This pulley drives the reducer of a robot's wrist joint from outside the forearm's cheek, through a hole in it. Datum: the end face of the reducer's input shaft, z = 0, outwards positive.

- Shaft: 20 across, with a centring recess 6 wide and 3 deep, and three M3 threads on a 13 circle.
- Cheek: z 0.5 to 6.5, with a hole of 24. Around it, screw heads on a 36 circle stand up to z = 9.5.
- Belt: HTD 3M, 6 wide, its middle at z = 14.5. The motor's pulley has 30 teeth, and the ratio is 38:30.
- A separate 1 mm disc closes the outer end, under the same screws.
- Load: 1.2 N m at peak, both ways, at up to 4,650 rpm.
- 50 a year.

The ratio sets 38 teeth, so the pulley is 35.5 across its tips, too large for the cheek's hole. It therefore gets a neck: 20 across like the shaft, which leaves 2 all round in the hole, and 10 long, so that the flange passes 0.5 over the screw heads.

Flange and toothed face follow, 1 and 7 wide. That puts the teeth at z 11 to 18, with the belt in the middle. The flange stands 1.7 over the tips. The outer end stays open, so a small cutter can run out of the grooves; the separate disc closes it later.

A spigot of 5.98, 2 long, centres the pulley in the shaft's recess. Three through holes of 3.4 let long M3 screws clamp it, with no key. The blank is turned from 6061-T6, which keeps the inertia low at this speed. The grooves are milled, and hard anodising protects them from belt wear. The spigot is masked for it: a coat of 0.03 grows outwards by half its thickness on each side, which would bring 5.98 to 6.01, too thick for the recess.

CAD program (FreeCAD, mm):

```python
"""J5 pulley."""

import math
import FreeCAD as App
import Part
from FreeCAD import Vector

TINES = dict(output=42, belt=56)
GEAR_J5 = dict(shaft=20, in_d=6, in_pcd=13, in_n=3, in_m=3)
HTD3 = dict(pitch=3, land=0.38, deep=1.3, root=0.95, tip=0.3, face=7)
RIM_T, GROOVE_FLARE = 1, 6
TEETH = 38
X = Vector(1, 0, 0)
Z = Vector(0, 0, 1)
CLEAR = {3: 3.4, 4: 4.5, 5: 5.5, 6: 6.6, 8: 9, 10: 11}


def ring(d, n, z):
    return [Vector(d / 2 * math.cos(math.radians(k * 360 / n)), d / 2 * math.sin(math.radians(k * 360 / n)), z) for k in range(n)]


def pitch_radius(form, teeth):
    return teeth * form["pitch"] / (2 * math.pi)


def tip_radius(form, teeth):
    return round(pitch_radius(form, teeth) - form["land"], 2)


def groove_flank(form, teeth):
    """Half of the groove that lies on +X: its bottom, the ends of its flared flank, and the middle and end of its tip's arc."""
    r, flare = tip_radius(form, teeth), math.radians(GROOVE_FLARE)
    up, across = Vector(math.cos(flare), math.sin(flare), 0), Vector(-math.sin(flare), math.cos(flare), 0)
    low = X * (r - form["deep"] + form["root"]) + across * form["root"]
    high = low + up * (math.sqrt((r - form["tip"]) ** 2 - (low.dot(across) + form["tip"]) ** 2) - low.dot(up))
    centre = high + across * form["tip"]
    tip = centre * (r / (r - form["tip"]))
    bulge = (high - centre) + (tip - centre)
    middle = centre + bulge * (form["tip"] / bulge.Length)
    return X * (r - form["deep"]), low, high, middle, tip


def mirrored(p):
    return Vector(p.x, -p.y, p.z)


def toothed_face(form, teeth, z):
    r, step = tip_radius(form, teeth), 360 / teeth
    bottom, low, high, middle, tip = groove_flank(form, teeth)
    land = Vector(r * math.cos(math.radians(step / 2)), r * math.sin(math.radians(step / 2)), 0)
    following = App.Rotation(Z, step).multVec(mirrored(tip))
    groove = [
        Part.Arc(mirrored(tip), mirrored(middle), mirrored(high)).toShape(),
        Part.LineSegment(mirrored(high), mirrored(low)).toShape(),
        Part.Arc(mirrored(low), bottom, low).toShape(),
        Part.LineSegment(low, high).toShape(),
        Part.Arc(high, middle, tip).toShape(),
        Part.Arc(tip, land, following).toShape(),
    ]
    edges = [edge.rotated(Vector(0, 0, 0), Z, k * step) for k in range(teeth) for edge in groove]
    section = Part.Face(Part.Wire(edges))
    section.translate(Vector(0, 0, z))
    return section.extrude(Vector(0, 0, form["face"]))


neck = TINES["belt"] - TINES["output"] + 0.5 - HTD3["face"] / 2 - RIM_T
top = neck + RIM_T + HTD3["face"]
spigot = GEAR_J5["in_d"] / 2

# Screwed to a reducer's input, on a spigot
lead = Part.makeCone(spigot - 0.3, spigot - 0.01, 0.3, Vector(0, 0, -2))
pilot = Part.makeCylinder(spigot - 0.01, 1.7, Vector(0, 0, -1.7))
hub = Part.makeCylinder(GEAR_J5["shaft"] / 2, neck)
flange = Part.makeCylinder(tip_radius(HTD3, TEETH) + 1.7, RIM_T, Vector(0, 0, neck))
wheel = hub.multiFuse([lead, pilot, flange, toothed_face(HTD3, TEETH, neck + RIM_T)]).removeSplitter()

for spot in ring(GEAR_J5["in_pcd"], GEAR_J5["in_n"], -0.5):
    wheel = wheel.cut(Part.makeCylinder(CLEAR[GEAR_J5["in_m"]] / 2, top + 1, spot))

result = wheel
Part.show(result)
```
